Exhaust air in a fume extractor's base must not leak into the cable and electrical bays at its ends. The weak points are the four upright corners where a bay wall meets a side panel below the bulkhead. I need a seal for one such corner; with four per machine that makes 1200 a year.

Datum: floor surface z 0; y 0 on the side panel's inner face, measured inward along the bay wall.
- The floor's rim, 1.9 mm thick, lines the side panel up to z 26.1. The fold at its foot has a 3 mm inside radius.
- The bulkhead's flange starts at z 85.1.
- Openings in the bay wall: a gap 2.4 mm high at the floor, reaching in to y 5.2, and a relief slot at z 26 to 28, reaching in to y 4.0. A seam 0.25 mm wide, between the wall's edge and the floor's rim, joins them.
- Past the gap, the wall's foot bends away into the bay, and so does its edge above the relief slot, both with a 2.4 mm outside radius. Each bend leaves a groove, against the floor or the side panel, that leads to an opening.
- In two of the corners a cable gland's nut begins at y 22.

The chamber is within 0.1 kPa of room pressure. Surfaces are painted steel, reached from inside the chamber.

The openings are small and irregular, and the pressure across them is only about 0.1 kPa. A bead of polyurethane sealant, gunned into the corner and smoothed, closes them without another sheet-metal part.

It lies on the bay wall, 4 mm thick, and reaches 8 mm in from the side panel. That carries it 4 mm past the end of the relief slot and 2.8 mm past the gap at the floor, so it bonds to sound sheet beyond both. It also stays 14 mm clear of the gland's nut.

The bead runs the full 85.1 mm from the floor to the bulkhead's flange. At its foot it fills the floor's 3 mm fold, follows the rim, and steps out over the rim's top to the side panel at z 26.1. The relief slot opens just there, so a straight bead that stayed on the rim's line would leave a way round behind it.

A flat-backed bead would bridge the grooves at the wall's two bends. Each would stay open by about 1.3 mm² and give air a way round to the openings. So the sealant fills both grooves to their full 2.4 mm depth: along the floor from y 5.2 to 8, and up the side panel from z 28 to 85.1. The grooves are gunned first, and the bead is laid over them. As only the face on the wall has these fillings, two of a machine's four corners take the mirror image.

Each corner takes about 2.6 ml, with the grooves filled.

CAD program (build123d, mm):

```python
"""Lower bead. x runs inward from the side panel (the brief's y), y runs up from the floor (the brief's z), and z = 0 is the middle of the bead's thickness.
The bay wall lies on the +z side; two of the four corners take the mirror image."""

from build123d import *

SHEET = 1.21  # 18 gauge, the bay wall
BEND = 2 * SHEET  # outside radius of the wall's bends
RELIEF = 2  # height of the relief slot
SEAM = 0.25  # between the wall's edge and the floor's rim
HEAVY = 1.9  # 14 gauge, floors, blower plates and hooks
FLOOR_R = 3  # floors and bearers are of S355, which wants a wider bend
BEAD_W, BEAD_T = 8, 4  # a bead of polyurethane sealant shuts the open corners and bend reliefs of the air chambers
FLANGE = 24
BASE_Z = 128
FLOOR_TOP = BASE_Z + HEAVY
FLOOR_RIM = 28
BULKHEAD_Z = 239  # suction above, exhaust below


def profile(corners):
    """Draws an outline in the open sketch; a corner is (x, y) or (x, y, radius)."""
    with BuildSketch(mode=Mode.PRIVATE) as outline:
        Polygon(*(corner[:2] for corner in corners), align=None)
        for x, y, radius in (corner for corner in corners if len(corner) == 3):
            fillet(outline.vertices().sort_by_distance((x, y))[0], radius)
    add(outline.sketch)


def fill_groove(start, x_dir, way, run):
    """Sealant in the groove that a bend of the wall leaves behind the bead, from this corner along this way."""
    with BuildSketch(Plane(start, x_dir=x_dir, z_dir=way)) as section:
        with BuildLine():
            Polyline((0, BEND), (0, 0), (BEND, 0))
            RadiusArc((BEND, 0), (0, BEND), BEND)
        make_face()
    extrude(section.sketch, run, dir=way)


length = BULKHEAD_Z - FLANGE - FLOOR_TOP
rim_t = HEAVY
rim_h = FLOOR_RIM
radius = FLOOR_R
foot = HEAVY + SEAM + FLOOR_R  # the wall's bent foot begins here, past the gap at the floor
post = rim_h - rim_t + RELIEF  # the wall's bent edge begins here, above the relief slot

with BuildPart() as part:
    with BuildSketch():
        profile([(rim_t, 0, radius), (BEAD_W, 0), (BEAD_W, length), (0, length), (0, rim_h - rim_t), (rim_t, rim_h - rim_t)])
    extrude(amount=BEAD_T / 2, both=True)
    fill_groove((foot, 0, BEAD_T / 2), (0, 1, 0), (1, 0, 0), BEAD_W - foot)  # along the floor
    fill_groove((0, post, BEAD_T / 2), (0, 0, 1), (0, 1, 0), length - post)  # up the side panel

result = part.part
```
